A plastic cap closes the slanted end of a round aluminium wrist housing, about 84 mm in diameter and cut at 32°, and the joint between the two has to keep out dust and splashes to IP54. The housing's wall is 4.2 mm thick and the cap's 2.2 mm, both flush outside; screws pull the cap down on hard pillars, which leave an even gap of 1.3 mm. The seal mustn't stand out past the skin, has to stay in place when a technician lifts the cap, and is needed 4,500 times a year.

The pillars set the gap, so the seal must fill 1.3 mm with little force, or it would bow a 2.2 mm plastic wall. Closed-cell foam does that. At 2 mm thick it is squeezed by 35%, which also takes up unevenness in the moulded edge.

A round barrel cut at 32° gives an oval of roughly 98 x 84 mm, slightly egg-shaped since the barrel tapers. I lay that outline flat and cut it from sheet with a rule die, as one closed ring without a joint that could leak.

On the housing, the ring starts 0.2 mm inside the outer skin at the high end, so that it shows only as a line in the gap. But it stands square to the slanted seam, while the skin runs on along the barrel: over the gap it leans 1.3 x sin 32° = 0.7 mm toward the low end, and there, with 0.2 mm all round, it would stand 0.5 mm out past the cap's skin, which it mustn't. So the outer line is drawn in by 1 mm at the low end, fading to 0.5 mm at the sides and to nothing at the high end: a slightly smaller oval, moved toward the high end, does that without a corner. The 0.5 mm to spare at the low end is for foam that the cap drags along as it comes down. The cap's edge still bears on 1.7 mm of foam at the low end and 1.5 mm at the sides, more than the 1.3 mm at the high end. The ring is 2.2 mm wide at the low end, 2.7 mm at the sides and 3.2 mm at the high end, measured square to the barrel's axis. It thus runs past the cap's inner edge, by 0.5 mm at the low end, 1.2 mm at the sides and 1.9 mm at the high end, and still ends 0.8 mm short of the housing's. Adhesive on the housing's side keeps it there when the cap comes off.

CAD program (FreeCAD, mm):

```python
"""Small gasket."""

import math
import FreeCAD as App
import Part
from FreeCAD import Vector

GASKET_T = 2
GASKET_W = 3.2
GASKET_INSET = 0.2
GASKET_DRAW_IN = 1  # of the outer line at the low end, square to the barrel's axis: over the gap, the ring leans out there


class Small:
    """J4 to J6, laid out as the large joint."""

    rows = [(0, 41, 2), (24, 42.2, 2), (48, 42.7, 2), (78, 42.3, 2.01), (106, 41.3, 2.07), (130.5, 39.9, 2.17)]  # z, half width, fullness
    slant_z, slant = 91, 32  # the cap's seam


def rounded_square(z, half, fullness):
    """A level outline between a circle (fullness 2) and a square."""
    points = []
    for k in range(48):
        c, s = -math.cos(k * math.tau / 48), -math.sin(k * math.tau / 48)
        r = half / (abs(c) ** fullness + abs(s) ** fullness) ** (1 / fullness)
        points.append(Vector(r * c, r * s, z))
    curve = Part.BSplineCurve()
    curve.interpolate(Points=points, PeriodicFlag=True, Parameters=[float(k) for k in range(49)])
    return Part.Wire([curve.toShape()])


def barrel(rows, wall=0.0):
    """A smooth solid through rows (z, half width, fullness), or the room inside its wall."""
    return Part.makeLoft([rounded_square(z, half - wall, n) for z, half, n in rows], True, False, False, 8)


def slant_plane(j):
    """The seam between a housing and its cap."""
    return App.Placement(Vector(0, 0, j.slant_z), App.Rotation(Vector(0, 1, 0), -j.slant))


def gasket_outline(j, inset):
    """The line on which the seam cuts a barrel, laid flat."""
    body = barrel(j.rows, inset).transformed(slant_plane(j).inverse().toMatrix())
    return Part.makePlane(200, 200, Vector(-100, -100, 0)).common(body).Faces[0]


def gasket_outlines(j):
    """The outer line is a smaller oval, moved along the seam so that it keeps its place at the high end."""
    half = GASKET_DRAW_IN / 2
    outer = gasket_outline(j, GASKET_INSET + half).translated(Vector(half / math.cos(math.radians(j.slant)), 0, 0))
    return [outer, gasket_outline(j, GASKET_INSET + GASKET_W)]


j = Small

outer, inner = gasket_outlines(j)
sheet = outer.extrude(Vector(0, 0, GASKET_T))
sheet = sheet.cut(inner.extrude(Vector(0, 0, GASKET_T)))

result = sheet
Part.show(result)
```
